The operator of a laser machine sits with the knees in a recess, which this part must wall off from mains, fans and filtered cooling air; the recess is to be 650 mm wide and reach 278.5 mm forward from its back to the front skin's inner face. Taking heights from its lower edge and depths from the back's knee-side face, sole plates 653 mm apart stand outside it, and 40 mm square cross tubes run over it from 640 to 680 mm up, centred on the back and 240 mm in front of it. Two drawer slides are held to the sides by M4 screws 582 mm up, 34 and 162 mm in front of the back, and carry up to 100 N with the drawer open. Shelves and an electrical plate hang behind the back; 120 a year, indoors.

Three walls without a gap are wanted, so I bend one 1.5 mm DC01 sheet to a U. Two bends replace two long corner seams, and the piece is welded into the frame and coated with it.

The metal lies outside the 650 mm recess, which brings the sides to 653 mm, flush against the sole plates. The back ends at 640 mm, under its cross tube. The sides go on up to 680 mm between the tubes; otherwise air would be drawn in through a 40 mm high opening on each side and bypass the filters. Around the front tube they are notched 42 mm wide, 1 mm clear on each side, so the tube drops in during welding.

The drawer's weight acts in the plane of the side walls, where thin sheet is stiff. Plain 4.5 mm holes are enough there, with the screws put in from outside into the slides' own threads.

CAD program (FreeCAD, mm):

```python
"""Knee liner."""

import FreeCAD as App
import Part
from FreeCAD import Vector

RIGHT = Vector(1, 0, 0)
CLEAR = {3: 3.4, 4: 4.5, 5: 5.5, 6: 6.6, 8: 9}
DEPTH = 650
TOP = 800
BOTTOM = 100
SHEET = 1.5
BEND_R = 1.5
KNEE_W = 650
KNEE_D = 280
KNEE_Y = KNEE_D - DEPTH / 2
LINER_GAP = 1  # to the cross rails
WORKTOP_T = 2
BASE_T, BASE_GAP = 15, 3  # the base plate lies only on its milled pads; this gap to rails, liner and skins takes up the weldment's scatter of 2
BASE_TOP = TOP - WORKTOP_T
BASE_Z = BASE_TOP - BASE_T
FRAME_TOP = BASE_Z - BASE_GAP
TUBE = 40
POST_Y = 285
SLIDE_Y = -308
SLIDE_Z = 682
SLIDE_OUTER_HOLES = (101, 229)


def block(x0, x1, y0, y1, z0, z1):
    return Part.makeBox(x1 - x0, y1 - y0, z1 - z0, Vector(x0, y0, z0))


def rounded(x, y0, y1, height, r):
    """A block from -x to x, with its two upright edges at y1 rounded."""
    body = block(-x, x, y0, y1, 0, height)
    edges = [e for e in body.Edges if e.BoundBox.ZLength > 1 and abs(e.CenterOfMass.y - y1) < 0.01]
    return body.makeFillet(r, edges)


x, front = KNEE_W / 2, SHEET - KNEE_D
ears, rail = (FRAME_TOP - TUBE - BOTTOM, FRAME_TOP - BOTTOM), TUBE / 2 + LINER_GAP

# bent sheet, open to the front
liner = rounded(x + SHEET, front, SHEET, ears[1], BEND_R + SHEET)
liner = liner.cut(rounded(x, front, 0, ears[1], BEND_R))

# the sides go on up between the cross rails, so that no air passes the filters by
rail_y = -POST_Y - KNEE_Y
cuts = [
    block(-KNEE_W, KNEE_W, -rail, KNEE_D, ears[0], ears[1] + 1),
    block(-KNEE_W, KNEE_W, rail_y - rail, rail_y + rail, ears[0], ears[1] + 1),
]
for y in SLIDE_OUTER_HOLES:
    start = Vector(-x - SHEET - 1, SLIDE_Y + y - KNEE_Y, SLIDE_Z - BOTTOM)
    cuts.append(Part.makeCylinder(CLEAR[4] / 2, KNEE_W + 2 * SHEET + 2, start, RIGHT))
liner = liner.cut(cuts).removeSplitter()

result = liner
Part.show(result)
```
